- One of two plates that form the upper arm of a desktop robot; this one takes the lifting servo's torque.
- Datum: shoulder axis at x = 0, elbow axis at x = 148 mm.
- Shoulder: four M3 screws on a 14 mm circle run through the plate and a 5 mm packing disc into the servo's horn. A key must reach the horn's centre screw, head 5.7 mm.
- Elbow: an M3 screw clamps the plate against brass sleeves 7 mm across.
- The second plate shares this outline, 18 mm away. A rod moves behind it in its own plane, so the outline stays within 16 mm behind the line of axes, and within 14 mm beyond x = 90.
- Torque: 0.61 N m lifting, 1.27 N m at stall. Base swings also twist the arm.
- 150 a year.

Torque comes in at one end and weight hangs at the other, 148 mm away, so the plate tapers from a 15.5 mm radius at the shoulder to 9.5 mm at the elbow. It is laser-cut from 5 mm acrylic. Lifting alone would allow thinner sheet: at stall the section through the horn's holes sees about 1.8 MPa. Twisting decides, since 5 mm is (5/3)³ = 4.6 times as stiff as 3 mm.

The four horn holes are drilled to 3.1 mm in a jig, so the screws themselves centre the plate on the servo. At stall each carries 1.27 / (4 × 0.007) = 45 N. The 6.5 mm centre hole lets the key and the screw's head through.

Two 3.1 mm holes at x = 40 and 94 take ties to the second plate. The rear edge bulges to 15.5 mm, just inside the rod's limit, and the front edge is hollowed. Holes of 12 and 8 mm lie on the tie line.

CAD program (FreeCAD, mm):

```python
"""Upper arm drive plate."""

from math import acos, atan2, cos, degrees, hypot, radians, sin
import FreeCAD as App
import Part
from FreeCAD import Vector

LINK_SHEET = 5                               # the plate's thickness, set by twisting
M3_CLOSE = 3.1
HORN_R = 7
HORN_ACCESS = 6.5
UPPER = 148
ARM_HUB = 15.5
UPPER_OUTLINE = [(0, 0, ARM_HUB), (55, 284.5, 300), (UPPER, 0, 9.5), (85, 309.3, -300)]
UPPER_LINE, UPPER_TIES, UPPER_HOLES = -1.5, (40, 94), [(65, 12), (120, 8)]


def polar(r, angle, start=(0, 0)):
    return Vector(start[0] + r * cos(radians(angle)), start[1] + r * sin(radians(angle)), 0)


def heading(a, b):
    return degrees(atan2(b[1] - a[1], b[0] - a[0]))


HORN_POINTS = [polar(HORN_R, 90 * k) for k in range(4)]


def outline(*circles):
    """The face inside a taut line that runs anticlockwise round the circles."""
    ways = [heading(a, b) - degrees(acos((a[2] - b[2]) / hypot(b[0] - a[0], b[1] - a[1]))) for a, b in zip(circles, circles[1:] + circles[:1])]
    edges = []
    for k, (x, y, r) in enumerate(circles):
        arrive, leave, following = ways[k - 1], ways[k], circles[(k + 1) % len(circles)]
        sweep = (leave - arrive) % 360 if r > 0 else -((arrive - leave) % 360)
        edges.append(Part.Arc(*(polar(r, arrive + sweep * f, (x, y)) for f in (0, 0.5, 1))).toShape())
        edges.append(Part.LineSegment(polar(r, leave, (x, y)), polar(following[2], leave, following)).toShape())
    return Part.Face(Part.Wire(edges))


def holes(d, *points):
    return [Part.makeCylinder(d / 2, LINK_SHEET + 2, point - Vector(0, 0, 1)) for point in points]


def horn_holes():
    """Drilled close, so that the horn's four screws centre the piece."""
    return holes(HORN_ACCESS, Vector(0, 0, 0)) + holes(M3_CLOSE, *HORN_POINTS)


def upper_arm_holes():
    cutters = holes(M3_CLOSE, Vector(UPPER, 0, 0), *(Vector(x, UPPER_LINE, 0) for x in UPPER_TIES))
    for x, d in UPPER_HOLES:
        cutters += holes(d, Vector(x, UPPER_LINE, 0))
    return cutters


plate = outline(*UPPER_OUTLINE).extrude(Vector(0, 0, LINK_SHEET))
plate = plate.cut(upper_arm_holes() + horn_holes())

result = plate
Part.show(result)
```
